In a drone's outrunner motor, this shaft carries the rotor and the propeller at up to 30,000 rpm. Heights are from the motor's mounting face. Two bearings of 4 mm bore sit at 3 to 7 mm and 8.5 to 12.5 mm, with inner rings 5.6 mm across. The rotor's bell, with a 5 mm bore, is pressed on between 13.6 and 18 mm. Above it come a propeller hub 6.5 mm thick with a 5.1 mm bore and an M5 lock nut 6.3 mm high. From below, an M3 screw with a washer holds the shaft and preloads the bearings through a rubber ring; screw head and washer need the lowest 2.15 mm. The propeller pulls upward with 17.5 N and takes 0.2 N m at peak. It also strikes things, outdoors and in the damp. Make 36 a year.

Propeller strikes try to bend this shaft, and the bearings need a true, hard journal. Stainless steel 420 can be hardened and stands damp without a coating. The shaft is turned, hardened, and then ground on the journal and the bell's seat.

The journal is 3.99 mm, a sliding fit in the bearings. A collar rests on the upper bearing: 5.6 mm across where it touches the inner ring, then widening to 7 mm as a shoulder for the bell. The bell's seat is 5.03 mm, which gives 0.03 mm of press. Above 18 mm a 5 mm stud runs on for 14 mm, enough for hub and nut with 1.2 mm to spare.

A 2.5 mm bore right through saves weight and becomes the M3 thread over the lowest 6.5 mm. The wall there is 0.5 mm. Thrust passes through it to the screw: 17.5 N on 5.4 mm² is 3.2 MPa.

The part in build123d (millimetres):

```python
"""Motor shaft."""

from build123d import *

M3_CORE = 2.5
EDGE_BREAK = 0.3
TUBE_TOP = 12.5
BEARING = (4, 9, 4)  # 684 ZZ
BEARING_RING_D = 5.6
BELL_CEILING = 13.6
PROP_SEAT = 18
SHAFT_Z = (2.2, 32)
SHAFT_D = 5  # propeller seat, M5 x 0.8
SHAFT_PRESS = 0.03
SHAFT_SLIP = 0.01
SHAFT_TAP = 6.5
UP = (Align.CENTER, Align.CENTER, Align.MIN)


def spun(points):
    """A half section (radius, height) to revolve about z."""
    with BuildSketch(Plane.XZ, mode=Mode.PRIVATE) as sketch:
        Polygon(*points, align=None)
    return sketch.sketch


def shaft_side(stock=0):
    """stock: what is left a side on journal and bell seat for grinding."""
    (low, high), c = SHAFT_Z, EDGE_BREAK
    journal, collar, seat, stud = (BEARING[0] - SHAFT_SLIP) / 2 + stock, BEARING_RING_D / 2, (SHAFT_D + SHAFT_PRESS) / 2 + stock, SHAFT_D / 2
    return [(journal - 0.2, low), (journal, low + 0.2), (journal, TUBE_TOP), (collar, TUBE_TOP), (collar + 0.7, TUBE_TOP + 0.4), (collar + 0.7, BELL_CEILING), (seat, BELL_CEILING),
            (seat, PROP_SEAT - c), (stud, PROP_SEAT), (stud, high - 0.5), (stud - 0.5, high)]


with BuildPart() as shaft:
    revolve(spun([(M3_CORE / 2, SHAFT_Z[0]), *shaft_side(), (M3_CORE / 2, SHAFT_Z[1])]), Axis.Z)
    with Locations((0, 0, SHAFT_Z[0])):
        Cylinder(1.5, SHAFT_TAP, align=UP, mode=Mode.SUBTRACT)

result = shaft.part
```
